- What it does: closes the top of a box at the end of a turntable beam and carries the drive of a rotating work spindle.
- Datum: the spindle axis. Two upright cheeks, 12.7 mm thick and 184 mm long, stand with their middles at y = ±113.65. Each has M5 threads in its top edge at x = ±64.
- A gearbox comes from above: body Ø80 through the part, flange Ø110 on top, six M5 screws on Ø96, the first at 30°.
- A collar of Ø140 also sits on top. It has four M5 threads in its underside on Ø125, at 45°.
- Thin end panels close the box at x = ±92, flush with the cheeks' ends.
- Load: 180 N down on the axis, plus 45 N m of tilt when a workpiece is loaded at its edge.
- Paint falls on the top and is wiped off.
- 300 a year.

Everything mounts on one flat level, so the lid is a plate: 12.7 mm 6061-T6, 184 × 240 mm, laser-cut, then drilled and tapped in a jig, tumbled and painted.

The weakest section runs through the centre hole, where 184 − 80.8 = 103 mm of width remains. The weight gives 180 × 227 / 4 = 10.2 N m there and the tilt adds 22.5 N m. Over 2,770 mm³ that is about 12 MPa. Threads set the thickness more than strength does: the six M5 × 16 gearbox screws grip 10 mm of thread, tapped through, without inserts.

The centre hole is Ø80.8, so the gearbox body drops in freely. Four plain holes on Ø125 let the collar be screwed on from below, which leaves no screw heads in the paint. The four screws into the cheeks are countersunk for the same reason. Their Ø11.3 sinks just fit, 6.35 mm from the edge.

The model, in CadQuery:

```python
"""Box lid."""

import cadquery as cq

HALF_INCH = 12.7
CLEAR = {3: 3.4, 4: 4.5, 5: 5.5, 6: 6.6, 8: 9, 10: 11, 12: 13.5}
BEAM_W = 240
BOX_L = 184
COLLAR_PCD = 125
PLANET_BODY = 80
PLANET_PCD = 96

CHEEK_Y = (BEAM_W - HALF_INCH) / 2

box_lid = (
    cq.Workplane("XY")
    .rect(BOX_L, BEAM_W)
    .extrude(HALF_INCH)
    .edges("|Z")
    .fillet(0.5)
)

top = cq.Workplane("XY", origin=(0, 0, HALF_INCH))

result = (
    box_lid
    .faces(">Z")
    .workplane(origin=(0, 0, HALF_INCH))
    .tag("top")
    .hole(PLANET_BODY + 0.8)
    # LID_SCREWS
    .workplaneFromTagged("top")
    .rarray(BOX_L - 2 * 28, 2 * CHEEK_Y, 2, 2)
    .cskHole(CLEAR[5], 11.3, 90)
    # LID_GEARBOX
    .workplaneFromTagged("top")
    .polarArray(PLANET_PCD / 2, 30, 360, 6)
    .hole(5)
    # LID_COLLAR
    .workplaneFromTagged("top")
    .polarArray(COLLAR_PCD / 2, 45, 360, 4)
    .hole(CLEAR[5])
)
```
